- Front half of a toy robot's helmet, in blue. It holds a dark face piece and half of the neck.
- Datum: neck axis, on the helmet's seam; y back, z up.
- Collar below: a 13.1 bore through a deck from z 3.7 to 5.2, in two halves that close round the neck. The head turns in it by hand, 35° each way, and must not pull out. A sponge washer, 13 × 17 × 2, is squeezed between the deck and the helmet's underside and gives the head its friction. Two leads of 0.9 mm pass up the neck.
- Face piece: shows through the front, up to 22.5 wide, between z 12.5 and 29.5. It has two ears, 5 wide, whose front faces lie at y −11.7. The upper has a 2.4 hole at z 32.3, the lower an open 2.4 slot at z 9.9.
- Rear half: sockets 5.6 across and 1 deep at x ±6.6, z 38, for 2.6 × 8 screws driven from behind.
- Loads: the 450 g robot lands on its head from 850 mm (3.75 J), or is lifted by it (4.4 N).
- 100,000 a year.

Blue ABS, moulded in colour, takes knocks and suits a shell with this much shape. The wall is 1.5 mm, and all openings face along y, so the mould needs no slide.

The neck is split with the helmet. This half carries half of a 12.9 mm tube with a 16.6 mm flange from z 2.05 to 3.55, which hooks under the collar's deck. A 9.4 mm bore leaves the leads slack as the head turns, and the tube still has 1.75 mm of wall.

The face window is 23 mm wide and widens toward the front with 0.6° of draft. Two posts inside stop at y −11.7, so the ears rest on them, and a 2.25 mm peg on each locates the face piece for gluing. The bosses at x ±6.6 have 2.1 mm pilots and 1 mm spigots that line up the halves. The collar's bore holds the two halves of the neck together, so two screws are enough.

CAD program (CadQuery, mm):

```python
"""Helmet front."""

import math
import cadquery as cq


def rect(u0, u1, v0, v1):
    return [(u0, v0), (u1, v0), (u1, v1), (u0, v1)]


def paired(corners):
    """A whole outline from its half at u >= 0."""
    return [*corners, *((-c[0], *c[1:]) for c in corners[::-1] if c[0])]


def centred(rows):
    """Rows (z, half width, y, ...) as (z, u0, u1, height, ...), the height being toward the front."""
    return [(r[0], -r[1], r[1], -r[2], *r[3:]) for r in rows]


WALL = 1.5
RIB = 1.2
DRAFT = 1.0  # degrees, on skins
RIB_DRAFT = 0.6  # degrees, on ribs, bosses and bores
FIT = 0.1  # between mouldings that stand
FAR = 45.0  # takes a cut or a rib through any wall
PILOT_D, BOSS_D = 2.1, 5.5
SPIGOT = 1.0  # each boss reaches this far into the other half and locates it
PEG_D, SCORE_DEPTH = 2.4, 0.35
HELMET_CAP = centred([(25, 18.5, -21.5, 2.2), (32, 18.1, -21, 2.2), (39, 16, -18, 2.2), (45, 11.4, -12.5, 2.1), (47.6, 6.2, -6.8, 2), (48.3, 3, -3.3, 2)])
HELMET_CHEEKS = centred([(13.8, 17.7, -15, 2.3), (20, 17.9, -15.5, 2.3), (27, 17.5, -15.5, 2.3), (36, 13.5, -14, 2.2)])
HELMET_JAW = centred([(6.3, 13.6, -19.5, 6.3, 9), (13, 14.6, -20.5, 6.6, 7.5), (25, 15, -19.3, 7, 6), (33, 12.8, -16.8, 6, 6), (37.5, 11, -15.5, 6, 6)])
BROW = paired([(22, 20), (22, 25.5), (0, 33, 38)])
CREST = centred([(41, 6.8, -17.5, 1, 1), (46.5, 6.1, -11.4, 1, 1), (49.9, 5.6, -5, 1, 1)])
CREST_RAIL = [(41.3, 4.8, 7.3, -17.9, 0.6, 0.6), (47, 4, 6.5, -11.9, 0.6, 0.6), (50.4, 3.8, 5.9, -5.5, 0.6, 0.6)]
HELMET_LINE = (38.2, 35, 17)
CHIN_NOTCH, CHIN_NOTCH_Y = rect(-4.7, 4.7, 5, 7.6), -19.1
FACE = paired([(6.6, 12.2, 1), (10.9, 15, 1), (11.5, 26.3, 1), (6, 29.8, 1)])
HELMET_SCREWS = [(-6.6, 38), (6.6, 38)]
NECK_D, NECK_BORE, NECK_FLANGE_D, NECK_FOOT = 13.0, 9.4, 16.6, 2.05
VISOR_BACK_Y = -10.5
VISOR_EARS, VISOR_EAR_W = [(0, 9.9), (0, 32.3)], 5.0


def lean(length, degrees=RIB_DRAFT):
    return abs(length) * math.tan(math.radians(degrees))


def running(steps):
    """The running total of the steps, from 0."""
    run = [0]
    for step in steps:
        run.append(run[-1] + step)
    return run


def grown(corners, by):
    """A convex, counterclockwise outline moved outward, its arcs on the same centres."""
    points = [complex(*c[:2]) for c in corners]
    moved = []
    for a, b, c, corner in zip(points[-1:] + points[:-1], points, points[1:] + points[:1], corners):
        p, q = (b - a) / abs(b - a), (c - b) / abs(c - b)
        at = b - 1j * (p + q) * by / (1 + (p.conjugate() * q).real)
        r = corner[2] if len(corner) > 2 else 0
        moved.append((at.real, at.imag, r and r + by))
    return moved


def loop(corners, place):
    """The closed wire of an outline; place puts (u, v) in space."""
    points, bends, edges = [place(*c[:2]) for c in corners], [], []
    for a, b, c, corner in zip(points[-1:] + points[:-1], points, points[1:] + points[:1], corners):
        r = corner[2] if len(corner) > 2 else 0
        if not r:
            bends.append((b, b))
            continue
        p, q = (a - b).normalized(), (c - b).normalized()
        half = math.acos(max(p.dot(q), -1)) / 2
        bends.append((b + p * (r / math.tan(half)), b + (p + q).normalized() * (r / math.sin(half) - r), b + q * (r / math.tan(half))))
    for bend, following in zip(bends, bends[1:] + bends[:1]):
        if len(bend) == 3:
            edges.append(cq.Edge.makeThreePointArc(*bend))
        if (following[0] - bend[-1]).Length > 1e-5:
            edges.append(cq.Edge.makeLine(bend[-1], following[0]))
    return cq.Wire.assembleEdges(edges)


def opening(corners, tip, by=0.0, draft=RIB_DRAFT):
    """A cut that opens toward the front: the outline, moved out, is its size at the tip."""
    ends = [(tip, by), (-FAR, by + lean(tip + FAR, draft))]
    wires = [loop(grown(corners, out), lambda u, v: cq.Vector(u, y, v)) for y, out in ends]
    return cq.Workplane(obj=cq.Solid.makeLoft(wires, True))


def turned(at, profile):
    """A profile (r, y) revolved about the line along Y through at."""
    return cq.Workplane("XY", origin=(at[0], 0, at[1])).polyline(profile).close().revolve(360, (0, 0, 0), (0, 1, 0))


def rod(at, d, w0, w1, draft=0.0, hole=0.0, edge=0.0):
    """A pin or tube, d across at w0 and growing by the draft toward w1; edge is a lead-in at w0."""
    tip = [(d / 2 - edge, w0), (d / 2, w0 + math.copysign(edge, w1 - w0))] if edge else [(d / 2, w0)]
    return turned(at, [(hole / 2, w0), *tip, (d / 2 + lean(w1 - w0, draft), w1), (hole / 2, w1)])


def boss(at, tip, root, d=BOSS_D, hole=PILOT_D):
    """A drafted tube: d across with that hole at its tip."""
    return turned(at, [(hole / 2, tip), (d / 2, tip), (d / 2 + lean(root - tip), root), (hole / 2 - lean(root - tip), root)])


def peg(at, tip, root):
    """Goes into a hole of PEG_D, to be cemented."""
    return rod(at, PEG_D - 1.5 * FIT, tip, root, RIB_DRAFT, edge=0.3)


def eased(rows, count, curved=True):
    """Rows at even steps, on curves that pass through the given ones and never overshoot them."""
    steps = [math.hypot(b[0] - a[0], max(abs(q - p) for p, q in zip(a[1:4], b[1:4]))) for a, b in zip(rows, rows[1:])]
    rates = [[(q - p) / h for p, q in zip(a, b)] for a, b, h in zip(rows, rows[1:], steps)]
    slopes = [rates[0], *([2 * p * q / (p + q) if p * q > 0 else 0 for p, q in zip(a, b)] for a, b in zip(rates, rates[1:])), rates[-1]]
    run, out = running(steps), []
    for i in range(count):
        s = run[-1] * i / (count - 1)
        k = min(sum(x <= s for x in run), len(steps)) - 1
        t, h = (s - run[k]) / steps[k], steps[k]
        ways = (slopes[k], slopes[k + 1]) if curved else (rates[k], rates[k])
        out.append([(1 + 2 * t) * (1 - t) ** 2 * a + t * (1 - t) ** 2 * h * p + t * t * (3 - 2 * t) * b + t * t * (t - 1) * h * q for a, b, p, q in zip(rows[k], rows[k + 1], *ways)])
    return out


def inside(rows, inset, curved):
    """Rows (z, u0, u1, height, ...) of the room inside a wall of inset."""
    if not inset:
        return rows
    fine = eased(rows, 240, curved)
    first, last = rows[0][0] + inset, rows[-1][0] - inset
    out = []
    for v in [first, *(r[0] for r in (fine[::8] if curved else rows[1:-1]) if first + 0.3 < r[0] < last - 0.3), last]:
        near = [(r, math.sqrt(max(inset ** 2 - (r[0] - v) ** 2, 0))) for r in fine if abs(r[0] - v) <= inset + 1e-6]
        sizes = [way * min(way * r[i] - reach for r, reach in near) for i, way in ((1, -1), (2, 1), (3, 1))]
        out.append((v, *sizes, *min(fine, key=lambda r: abs(r[0] - v))[4:]))
    return out


def station(rows, v):
    """Places a section: the end ones lean in, so that flat ends have draft too."""
    tilt = lean(1, DRAFT) * (rows[0][0] + rows[-1][0] - 2 * v) / (rows[-1][0] - rows[0][0])
    return lambda u, h: cq.Vector(u, -h, v + tilt * h)


def hull(rows, inset=0.0, count=16):
    """The front half of a smooth body, lofted through rows (z, u0, u1, height, n); n is 2 for an
    ellipse and 4 for a full section. With an inset it is the room inside, which runs a little past the parting."""
    rows, wires, past = eased(inside(rows, inset, True), count), [], inset / 3
    for k, (v, u0, u1, h, n) in enumerate(rows):
        a, b = rows[max(k - 1, 0)], rows[min(k + 1, count - 1)]
        steep = min(math.hypot(1, max(abs(b[1] - a[1]), abs(b[2] - a[2])) / max(b[0] - a[0], 0.01)), 4)
        place, half, slope = station(rows, v), (u1 - u0) / 2, lean(steep * (h + past), 1.5)
        turns = [(math.cos(t * math.pi / 200), math.sin(t * math.pi / 200) ** (2 / n) if 0 < t < 200 else 0) for t in range(201)]
        fine = [place(u0 + half + (half - slope * rise) * math.copysign(abs(c) ** (2 / n), c), (h + past) * rise - past) for c, rise in turns]
        run = running((q - p).Length for p, q in zip(fine, fine[1:]))
        points = [fine[0]]
        for s in (run[-1] * i / 12 for i in range(1, 12)):
            i = sum(x <= s for x in run) - 1
            points.append(fine[i] + (fine[i + 1] - fine[i]) * ((s - run[i]) / (run[i + 1] - run[i])))
        points.append(fine[-1])
        ways = [(place(-slope, way * (h + past)) - place(0, 0)).normalized() * (run[-1] / 12) for way in (1, -1)]
        curve = cq.Edge.makeSpline(points, tangents=ways, parameters=list(range(13)), scale=False)
        wires.append(cq.Wire.assembleEdges([curve, cq.Edge.makeLine(fine[-1], fine[0])]))
    return cq.Workplane(obj=cq.Solid.makeLoft(wires))


def facets(rows, inset=0.0, r=0.0):
    """The same for faceted armour: rows (z, u0, u1, height, cu, cw) with corners bevelled by cu and cw, and eased by r."""
    rows, wires, past = inside(rows, inset, False), [], inset / 3
    for v, u0, u1, h, cu, cw in rows:
        k = max(1 + inset * (math.hypot(cu, cw) - cu - cw) / (cu * cw), 0.3)
        cu, cw, ease = k * cu, min(k * cw, 0.9 * h), 0 if inset > 0 else r
        up, base = lean(h - cw, DRAFT), lean(past, DRAFT)
        corners = [(u1 + base, -past), (u1 - up, h - cw, ease), (u1 - cu, h, ease), (u0 + cu, h, ease), (u0 + up, h - cw, ease), (u0 - base, -past)]
        wires.append(loop(corners, station(rows, v)))
    return cq.Workplane(obj=cq.Solid.makeLoft(wires, True))


def score(middle, edge, half, width=0.6):
    """An arc across the front, for a scored line: its height at the middle, and at half to each side."""
    r = (half ** 2 + (edge - middle) ** 2) / (2 * (edge - middle))
    ring = cq.Workplane("XZ", origin=(0, -6, middle + r))
    return ring.circle(abs(r) + width / 2).circle(abs(r) - width / 2).extrude(FAR - 6)


def helmet_skin(inset=0.0):
    cap = hull(HELMET_CAP, inset).cut(opening(BROW, 2, inset, DRAFT))
    return cap.add(hull(HELMET_CHEEKS, inset)).add(facets(HELMET_JAW, inset, r=1.5)).add(facets(CREST, inset)).combine()


# Cap, cheeks, jaw guard and crest, on half of the hollow, flanged neck.
helmet = helmet_skin()
for hand in (-1, 1):
    helmet = helmet.union(facets([(z, *sorted((hand * a, hand * b)), -y, *rest) for z, a, b, y, *rest in CREST_RAIL]))

r, top = (NECK_D - FIT) / 2, NECK_FOOT + WALL
neck = (
    cq.Workplane("YZ")
    .polyline([
        (0, NECK_FOOT - 0.5),
        (NECK_FLANGE_D / 2, NECK_FOOT + 0.1),
        (NECK_FLANGE_D / 2, top - 0.1),
        (r, top),
        (r, HELMET_JAW[0][0] + 1),
        (0, HELMET_JAW[0][0] + 1),
    ])
    .close()
    .revolve(360, (0, 0, 0), (0, 1, 0))
    .intersect(cq.Workplane("XY").box(100, 100, 100).translate((0, -50, 0)))
)
helmet = helmet.union(neck)

# what is kept stays in the room as its ribs and bosses
room = helmet_skin(WALL)
for at in HELMET_SCREWS:
    room = room.cut(boss(at, SPIGOT, -FAR))
for at in VISOR_EARS:
    room = room.cut(rod(at, VISOR_EAR_W - 0.8, VISOR_BACK_Y - RIB, -FAR, RIB_DRAFT))
helmet = helmet.cut(room)

neck_bore = (
    cq.Workplane("YZ", origin=(0, 0, -FAR))
    .rect(NECK_BORE / 2, FAR + HELMET_JAW[0][0] + 2 * WALL, centered=False)
    .revolve(360, (0, 0, 0), (0, 1, 0))
)
helmet = helmet.cut(neck_bore)

for at in HELMET_SCREWS:
    helmet = helmet.union(rod(at, BOSS_D - FIT / 2, SPIGOT, 0, hole=PILOT_D, edge=0.3))

helmet = helmet.cut(opening(FACE, VISOR_BACK_Y)).cut(opening(CHIN_NOTCH, CHIN_NOTCH_Y))
helmet = helmet.cut(score(*HELMET_LINE).cut(hull(HELMET_CAP, SCORE_DEPTH)))
for at in VISOR_EARS:
    helmet = helmet.union(peg(at, VISOR_BACK_Y + 1, VISOR_BACK_Y - RIB))

result = helmet
```
